A sleeve joins a mini quadcopter's propeller to its steel shaft, and stops the shaft from dropping out of its bearings. Heights in mm from the top of the fixed bearing tower, which is 4.6 across.

- Shaft: knurled end of 1.8, tip at 7.3. The sleeve is pressed on until it meets this tip, and must then clear the tower by 0.15.
- Propeller: its stem begins at 4.2. Its socket narrows from 3.69 there to 3.47 at its closed end, at 15.8. From 10.4 up it has two flats, 2.92 apart at the top.
- A 1.4 x 6 mm screw holds the propeller from above. Its tip reaches down to 12.0.
- Torque up to 6 mN·m; the screw must carry none of it.
- 6,800 rpm. The propeller is changed now and then.
- 800,000 a year.

The sleeve's foot may rub on the tower when the motor stops, and its bores must hold a press and a self-cutting screw. Acetal suits all three, and it moulds accurately at this size.

Two blind bores meet end to end, with 2.5 mm of solid plastic between. The lower one is 1.72 mm and grips the shaft's knurl. Its floor stops the press, so the 0.15 mm float comes from the mould and not from the assembler. The upper one is a 1.1 mm pilot, which the screw enters by 3.8 mm.

Outside, a 4 mm collar faces the tower. Above it the sleeve tapers from about 3.6 to 3.35 mm, and so leaves 0.12 mm of play in the socket. Two flats 2.8 mm apart drive the propeller, and the screw only holds it down. The mould parts at the collar's lower face.

The model, in build123d:

```python
"""Sleeve, its foot down. z = 0 is the ground that the quadcopter stands on; the top of the bearing tower, from which the brief measures, is at z = 35.2."""

import math
from build123d import *

CUT = Mode.SUBTRACT
DRAFT = 1.0
FINE_DRAFT = 0.8
SMALL_PILOT = 1.1
NOSE_TOP = 35.2
SHAFT_Z = 17
SHAFT_LENGTH = 25.5
STUB_D = 1.8
END_FLOAT = 0.15  # between the tower and the sleeve's foot, when the sleeve is pressed on until the shaft's tip meets the floor of its bore
PRESS = 0.08
SLEEVE_D, SLEEVE_KEY_D, SLEEVE_FLATS, SLEEVE_KEY_Z, SLEEVE_TOP = 4, 3.55, 2.8, 45.5, 51
SLEEVE_BORE_TOP = SHAFT_Z + SHAFT_LENGTH
STEM_Z = 39.4


def lean(height, draft=DRAFT):
    return abs(height) * math.tan(math.radians(draft))


def oblong(x0, x1, y0, y1, radius=0):
    return [(x0, y0, radius), (x1, y0, radius), (x1, y1, radius), (x0, y1, radius)]


def plan(corners, z=0, inset=0):
    """A face at height z from corners (x, y, radius), drawn in by inset."""
    points = [Vector(x, y, z) for x, y, _ in corners]
    sense = math.copysign(1, sum(a.cross(b).Z for a, b in zip(points, points[1:] + points[:1])))
    ends, edges = [], []
    for k, point in enumerate(points):
        a, b = (point - points[k - 1]).normalized(), (points[(k + 1) % len(points)] - point).normalized()
        turn, inward = math.atan2(a.cross(b).Z, a.dot(b)) * sense, Vector(0, 0, sense).cross(a + b).normalized()
        point += inward * (inset / math.cos(turn / 2))
        radius = corners[k][2] and max(corners[k][2] - math.copysign(1, turn) * inset, 0.2)
        run, rise = radius * abs(math.tan(turn / 2)), math.copysign(radius * (1 / math.cos(turn / 2) - 1), turn)
        ends.append((point - a * run, point + inward * rise, point + b * run))
    for (start, middle, end), following in zip(ends, ends[1:] + ends[:1]):
        if (end - start).length > 1e-6:
            edges.append(Edge.make_three_point_arc(start, middle, end))
        edges.append(Edge.make_line(end, following[0]))
    return Face(Wire(edges))


def drafted(corners, z0, z1, inset=0, draft=DRAFT):
    """A plan carried from z0 to z1, narrowing by its draft on the way."""
    with BuildPart() as solid:
        if draft:
            loft([plan(corners, z0, inset), plan(corners, z1, inset + lean(z1 - z0, draft))], ruled=True)
        else:
            extrude(plan(corners, z0, inset), abs(z1 - z0), dir=(0, 0, z1 - z0))
    return solid.part


def turned(profile):
    """A body of revolution about z from (diameter, z) points."""
    with BuildPart() as solid:
        with BuildSketch(Plane.XZ):
            Polygon(*[(d / 2, z) for d, z in profile], align=None)
        revolve(axis=Axis.Z)
    return solid.part


def pin(d, z0, z1, draft=0):
    """A boss or bore of diameter d at its tip z0, widening by its draft to its root z1."""
    return turned([(0, z0), (d, z0), (d + 2 * lean(z1 - z0, draft), z1), (0, z1)])


def pilot(d, mouth, bottom, draft=0):
    """A hole with a lead-in at its mouth; with draft, d is its diameter half way down."""
    way, taper = math.copysign(0.3, bottom - mouth), lean(bottom - mouth, draft)
    return turned([(0, mouth), (d + taper + 0.4, mouth), (d + taper, mouth + way), (d - taper, bottom), (0, bottom)])


def left_and_right(solid):
    return [solid, solid.mirror(Plane.YZ)]


def sleeve_key(play):
    """The sleeve's upper part, whose two flats drive the propeller, so that its screw takes no torque."""
    d = SLEEVE_KEY_D + play
    with BuildPart() as key:
        add(pin(d - 0.2, SLEEVE_TOP, STEM_Z - 0.1, 0.55))
        add(left_and_right(drafted(oblong((SLEEVE_FLATS + play) / 2, 4, -4, 4), SLEEVE_TOP, SLEEVE_KEY_Z + play, 0, FINE_DRAFT)), mode=CUT)
    return key.part


with BuildPart() as sleeve:
    add(pin(SLEEVE_D - 0.1, STEM_Z - 0.1, NOSE_TOP + END_FLOAT, FINE_DRAFT))
    add(sleeve_key(0))
    add(pilot(STUB_D - PRESS, NOSE_TOP + END_FLOAT, SLEEVE_BORE_TOP), mode=CUT)
    add(pilot(SMALL_PILOT, SLEEVE_TOP, SLEEVE_BORE_TOP + 2.5), mode=CUT)

result = sleeve.part
```
